Two openings, one on each side of a welding robot's wrist fork, need closing. Behind one runs a toothed belt, behind the other a loop of moving leads. One part should serve both sides.

- Origin: the tilt axis on the fork's face, u forward.
- The flat face is 124 mm high. It has a round nose about the origin and runs back beyond u = -315.
- M4 threads: at u = -297, -150 and -30, 53.5 mm above and below the centre line, and at ±40° on the nose at 53.5 mm radius.
- The gasket is 0.8 mm thick when pressed.
- The highest point inside is a motor shaft, 19 mm above the fork's face at u = -225. Belt and leads stay within 43 mm of the centre line.
- Hot spatter and knocks from fixtures; IP54.
- 600 covers a year.

Spatter and knocks rule out a thin plastic shell. At 600 a year a sand casting in A356 needs only a simple pattern, where a die would have to earn back its cost. The cover is cast mouth down, and only its joint face is milled.

Its outline is symmetric about the centre line, so the same part fits left and right. The rim has a radius of 59 mm and stays 3 mm inside the fork's edge. It is 5 mm thick, and the eight screws stand on it outside the dome.

The dome is 23.5 mm high with a 4 mm wall, which leaves 19.5 mm inside. With the gasket that is 20.3 mm above the fork, 1.3 mm over the motor's shaft. Its sides lean by 6°, so the pattern draws easily, and its edges are rounded to let spatter and hoses slide off.

The part in build123d (millimetres):

```python
"""Fork cover. Its joint face lies on z = 0, which the pressed gasket holds 0.8 above the fork's face; x is u, and the tilt axis is z."""

import functools
import math
from collections import namedtuple
from build123d import *

FOREARM_LENGTH = 805
STOCK = 3  # on machined faces of castings
DRAFT = 1.5
PRINT = 30  # length of core prints
CLEAR = {3: 3.4, 4: 4.5, 5: 5.5, 6: 6.6, 8: 9, 10: 11, 12: 13.5, 16: 18}
COVER_R, COVER_BACK, COVER_H, COVER_DOME_R, COVER_WALL, COVER_FLANGE = 59, -490, 23.5, 49.5, 4, 5
WAYS = {"+Z": ((0, 0, 1), (1, 0, 0)), "-Z": ((0, 0, -1), (1, 0, 0)), "+X": ((1, 0, 0), (0, 1, 0)),
        "-X": ((-1, 0, 0), (0, -1, 0)), "-Y": ((0, -1, 0), (1, 0, 0)), "+Y": ((0, 1, 0), (-1, 0, 0))}


def on(way, x=0, y=0, z=0, turn=0):
    """The plane through a point that looks this way."""
    normal, across = WAYS[way]
    return Plane(Plane((x, y, z), across, normal).location * Rot(0, 0, turn))


def polar(r, degrees):
    return r * math.cos(math.radians(degrees)), r * math.sin(math.radians(degrees))


def corners(w, h=None):
    return [(u * w / 2, v * (h or w) / 2) for u, v in ((1, 1), (-1, 1), (-1, -1), (1, -1))]


def outline(points):
    """A closed face from (u, v) corners; a third number rounds that corner."""
    face = Face(Wire.make_polygon([p[:2] for p in points]))
    if face.normal_at().Z < 0:
        face = Face(Wire.make_polygon([p[:2] for p in points[::-1]]))
    for u, v, r in (p for p in points if len(p) > 2):
        face = face.fillet_2d(r, [face.vertices().sort_by_distance((u, v, 0))[0]])
    return face


def oblong(w, h, r, u=0, v=0):
    return outline([(u + a, v + b, r) for a, b in corners(w, h)])


def prism(plane, face, start, end):
    return plane.location * Solid.extrude(Pos(0, 0, start) * face, (0, 0, end - start))


def drafted(plane, face, up, down=0, angle=DRAFT, edge=0):
    """A face drawn to both sides of a parting plane, with draft, and with its ends' edges rounded."""
    halves = []
    for height in (h for h in (up, -down) if h):
        end = Pos(0, 0, height) * face.outer_wire().offset_2d(-abs(height) * math.tan(math.radians(angle)))
        start = face.outer_wire().offset_2d(-1e-4)
        half = Solid.make_loft([start, end], ruled=True)
        halves.append(half.fillet(edge, half.faces().sort_by(Axis.Z)[-1 if height > 0 else 0].edges()) if edge else half)
    return plane.location * (halves[0].fuse(halves[1]) if len(halves) > 1 else halves[0]).solids()[0]


def turned(plane, points):
    """The solid of a half section (radius, height[, corner radius]) about the plane's normal."""
    return plane.location * Solid.revolve(Plane.XZ.location * outline(points), 360, Axis.Z)


Skim = namedtuple("Skim", "name plane w h over", defaults=[STOCK + 1])  # a face milled right across
Seat = namedtuple("Seat", "name plane d depth cored over fit lead", defaults=[0, 0, False, 0])  # round; cored: what is open before
Pocket = namedtuple("Pocket", "name plane w h r depth over", defaults=[0])
Groove = namedtuple("Groove", "name plane points w depth count", defaults=[1])  # count: round the plane's origin
RingGroove = namedtuple("RingGroove", "name plane d w depth")  # d: its middle
Ramp = namedtuple("Ramp", "name plane points w")  # a V of 60 degrees, w wide at the plane
Drilled = namedtuple("Drilled", "name plane points d depth over kind pitch", defaults=[0, "drill", 0])


def pilot_hole(cut):
    """Diameter and full depth of the drill that goes first."""
    if cut.kind == "tap":
        return round((cut.d - cut.pitch) * 10 + 0.01) / 10, cut.depth + 2.5 * cut.pitch
    return (round(cut.d, 1) - 0.15, cut.depth + 0.5) if cut.kind == "ream" else (cut.d, cut.depth)


def removed(cut):
    """The solids that a feature takes away."""
    if isinstance(cut, Skim):
        return [prism(cut.plane, outline(corners(cut.w, cut.h)), 0, cut.over + 2)]
    if isinstance(cut, Pocket):
        return [prism(cut.plane, oblong(cut.w, cut.h, cut.r), -cut.depth, cut.over + 1)]
    if isinstance(cut, RingGroove):
        return [turned(cut.plane, [((cut.d + side * cut.w) / 2, z) for side, z in ((-1, -cut.depth), (1, -cut.depth), (1, 1), (-1, 1))])]
    if isinstance(cut, Groove):
        (a, b), (c, d) = cut.points
        shape = Pos((a + c) / 2, (b + d) / 2) * Rot(0, 0, math.degrees(math.atan2(d - b, c - a))) * stadium(math.dist((a, b), (c, d)), cut.w)
        return [prism(cut.plane, Rot(0, 0, 360 * k / cut.count) * shape, -cut.depth, 1) for k in range(cut.count)]
    if isinstance(cut, Ramp):  # along u
        (a, v), (b, _) = cut.points
        tip = -cut.w * math.cos(math.radians(30))
        ends = [turned(on("+Z", u, v), [(0, tip), (cut.w / 2, 0), (0, 0)]) for u in (a, b)]
        return [cut.plane.location * shape for shape in (prism(on("+X", y=v), outline([(0, tip), (cut.w / 2, 0), (-cut.w / 2, 0)]), a, b), *ends)]
    r, top = cut.d / 2, cut.over + 0.5
    if isinstance(cut, Seat):
        mouth = [(r, -cut.lead), (r + cut.lead, 0), (r + cut.lead, top)] if cut.lead else [(r, top)]
        return [turned(cut.plane, [(0, -cut.depth), (r, -cut.depth), *mouth, (0, top)])]
    d, depth = pilot_hole(cut)
    point = [(0, -depth)] if cut.kind == "flat" else [(0, -depth - 0.3 * d), (d / 2, -depth)]
    step = [(d / 2, -cut.depth)] if d < cut.d else []
    shape = turned(Plane.XY, [*dict.fromkeys([*point, *step, (r, -cut.depth), (r, top), (0, top)])])
    return [cut.plane.location * Pos(*p) * shape for p in cut.points]


def stadium(centres, w):
    a, r = centres / 2, w / 2
    return Face(Wire([Edge.make_line((-a, -r), (a, -r)), Edge.make_three_point_arc((a, -r), (a + r, 0), (a, r)),
                      Edge.make_line((a, r), (-a, r)), Edge.make_three_point_arc((-a, r), (-a - r, 0), (-a, -r))]))


def cut_away(*solids):
    add(list(solids), mode=Mode.SUBTRACT)


def machine(cuts):
    for cut in cuts:
        cut_away(*removed(cut))


def shell_core(mouth, height, floor, angle, edge):
    """The room in a cover whose rim lies at z = floor, with its print below."""
    plane = on("+Z", z=floor)
    return drafted(plane, mouth, height - floor, angle=angle, edge=edge).fuse(drafted(plane, mouth, 0, PRINT, 3)).solids()


COVER_L = FOREARM_LENGTH + COVER_BACK
COVER_POINTS = [(u, side * (COVER_R - 5.5)) for u in (18 - COVER_L, -150, -30) for side in (-1, 1)] + [polar(COVER_R - 5.5, a) for a in (-40, 40)]


def round_nosed(r, back, corner):
    """A strip 2 r wide from u = -back, with a round nose about the origin."""
    face = Face(Wire([Edge.make_line((-back, -r), (0, -r)), Edge.make_three_point_arc((0, -r), (r, 0), (0, r)), Edge.make_line((0, r), (-back, r)), Edge.make_line((-back, r), (-back, -r))]))
    return face.fillet_2d(corner, face.vertices().group_by(Axis.X)[0])


COVER_CUTS = [Skim("joint face", on("-Z", (COVER_R - COVER_L) / 2), COVER_L + COVER_R + 8, 2 * COVER_R + 8),
              Drilled("screw holes", on("-Z"), COVER_POINTS, CLEAR[4], COVER_FLANGE + 1)]


@functools.cache
def cover_skin():
    floor = on("+Z", z=-STOCK)
    with BuildPart() as skin:
        add(drafted(floor, round_nosed(COVER_R, COVER_L, 14), COVER_FLANGE + STOCK, edge=1))
        add(drafted(floor, round_nosed(COVER_DOME_R + 0.5, COVER_L - 3, 18), COVER_H + STOCK, angle=6, edge=9))
    return skin.part


@functools.cache
def cover_cores():
    return shell_core(round_nosed(COVER_DOME_R + 0.5 - COVER_WALL, COVER_L - 3 - COVER_WALL, 18 - COVER_WALL), COVER_H - COVER_WALL, -STOCK, 6, 9 - COVER_WALL)


skin = cover_skin()
cores = cover_cores()
cuts = COVER_CUTS

with BuildPart() as piece:
    add(skin)
    for core in cores:
        cut_away(core)
    machine(cuts)

result = piece.part
```
